Two sealed lead-acid batteries, each 195 wide, 130 long, 165 high (mm) and 10.5 kg, need a container in a cart's chassis. Make 200 a year.

Heights are from the floor, y runs rearward from the axis of the chassis hoop's front bar. The hoop is 20 mm tube with its top at 201; its side bars lie at x = ±136, its corners have a radius of 45, and a beam closes it at y = 321. The batteries stand one behind the other, centred at y = 96 and 226. Hold-down straps share M5 screws with your part, down through the hoop at x = ±136, y = 108 and 214.

Caster wheels sweep round (±224, -1): 120 mm radius at height 76, only 80 mm at 143. Keep 50 mm off the floor. A cover comes down outside, its edge at about 244 in front and lower behind; drips from it must stay out. A name badge, 118 x 32 mm, goes on the front.

A deep box at 200 a year suits vacuum forming over a plug, in ABS, which battery acid doesn't harm. It asks for draft and round edges. The draw stretches the sheet to about 2.6 times its area, so a wall of 3 mm on average needs sheet 8 mm thick; 3 mm sheet would end little over 1 mm.

The tub hangs from the hoop by a flange on its top, with four 5.5 mm holes for the straps' screws. The batteries' 206 N hang on the hoop's front and side bars. Behind, the flange ends 6 mm short of the beam, and the rear wall passes its share on to the sides.

The casters set the lower width. At 205 x 270 mm outside, the floor leaves 2 mm round the batteries, and the front corners clear the wheels' sweep by over 6 mm. From a height of 143, where the sweep has shrunk, the wall steps out by 8 mm. That stiffens it and gives room for hands and cables. The walls have 3° of draft, and still pass inside the hoop.

The floor lies at 66. Above the flange the wall rises to 244, behind the cover's edge, so drips run off outside. In front it forms a flat tongue, leaning 5°, for the badge.

The part in build123d (millimetres):

```python
"""Battery tub. z is the height from the floor; y = 0 lies 46 in front of the axis of the hoop's front bar, so y is 46 more here than in the brief."""

import math
from build123d import *

CLEAR = {3: 3.4, 4: 4.5, 5: 5.5, 6: 6.6, 8: 9}  # clearance holes
TUBE_D = 28
TUBE_Z = 195
FRAME_LOW = TUBE_Z - TUBE_D / 2
HOOP_D = 20
HOOP_X = 136
HOOP_TOP = FRAME_LOW + HOOP_D
TUB_WALL, TUB_LOW, TUB_BAND, TUB_RIM, TUB_DRAFT = 3, 66, 143, 244, 3
TUB_W, TUB_L, TUB_Y, TUB_STEP = 205, 270, 207, 8
SKIRT_FOOT = [(-116, 36, 40), (116, 36, 40), (150, 130, 200), (152, 361, 24), (-152, 361, 24), (-150, 130, 200)]
TONGUE_Y = 25
TONGUE_LEAN = 5
TONGUE_W = 136
BATTERY = (195, 130, 165)  # size U1
BATTERY_Y = (TUB_Y - BATTERY[1] / 2, TUB_Y + BATTERY[1] / 2)
STRAP_Y = (BATTERY_Y[0] + 12, BATTERY_Y[1] - 12)
CUT = Mode.SUBTRACT
ON_BASE = (Align.CENTER, Align.CENTER, Align.MIN)


def rod(d, z0, z1, at=(0, 0), mode=Mode.ADD):
    with Locations((*at, z0)):
        Cylinder(d / 2, z1 - z0, align=ON_BASE, mode=mode)


def outline(corners, plane=Plane.XY):
    """A sketch through corners (x, y) or (x, y, radius)."""
    with BuildSketch(plane) as sketch:
        Polygon(*[c[:2] for c in corners], align=None)
        for x, y, r in (c for c in corners if len(c) > 2 and c[2]):
            fillet(sketch.vertices().sort_by_distance((x, y, 0))[0], r)
    return sketch.sketch


def rounded(w, h, r, plane=Plane.XY, at=(0, 0)):
    with BuildSketch(plane) as sketch:
        with Locations(at):
            RectangleRounded(w, h, r)
    return sketch.sketch


def drafted(sketch, height, draft, edge):
    """A lump that widens upward from sketch, with its lower edge rounded."""
    with BuildPart() as lump:
        extrude(sketch, height, dir=(0, 0, 1), taper=-draft)
        fillet(lump.edges().group_by(Axis.Z)[0], edge)
    return lump.part


def tub_body(inset):
    """The tub's outside, or its inside with the wall as inset."""
    top, grow = TUB_RIM + 4 + inset, (TUB_BAND - TUB_LOW) * math.tan(math.radians(TUB_DRAFT)) + TUB_STEP
    level = lambda z: Plane.XY.offset(z + inset)
    with BuildSketch(level(HOOP_TOP)) as skirt:
        add(outline(SKIRT_FOOT))
        if inset:
            offset(amount=-0.9 * inset)
    lean = math.tan(math.radians(TONGUE_LEAN))
    with BuildPart() as tongue:
        loft([rounded(TONGUE_W + 0.9 * h - 2.2 * inset, 60 + 2 * h * lean - 2 * inset, 6 - inset, Plane.XY.offset(HOOP_TOP + h), (0, TONGUE_Y + 30)) for h in (inset, top - HOOP_TOP)])
        fillet(tongue.edges().group_by(Axis.Z)[0], 4 - inset)
    with BuildPart() as tub:
        add(drafted(rounded(TUB_W - 2 * inset, TUB_L - 2 * inset, 13 - inset, level(TUB_LOW), (0, TUB_Y)), TUB_BAND - TUB_LOW + 10, TUB_DRAFT, 6 - inset))
        add(drafted(rounded(TUB_W + 2 * (grow - inset), TUB_L + 2 * (grow - inset), 13 + grow - inset, level(TUB_BAND), (0, TUB_Y)), HOOP_TOP - TUB_BAND + 10, TUB_DRAFT, 5 - inset))
        add(drafted(skirt.sketch, top - HOOP_TOP - inset, 8, 7 - inset))
        add(tongue.part)
    return tub.part


with BuildPart() as tub:
    add(tub_body(0))
    add(tub_body(TUB_WALL), mode=CUT)
    split(bisect_by=Plane.XY.offset(TUB_RIM), keep=Keep.BOTTOM)
    for s in (1, -1):
        for y in STRAP_Y:
            rod(CLEAR[5], HOOP_TOP, HOOP_TOP + TUB_WALL, (s * HOOP_X, y), CUT)

result = tub.part
```
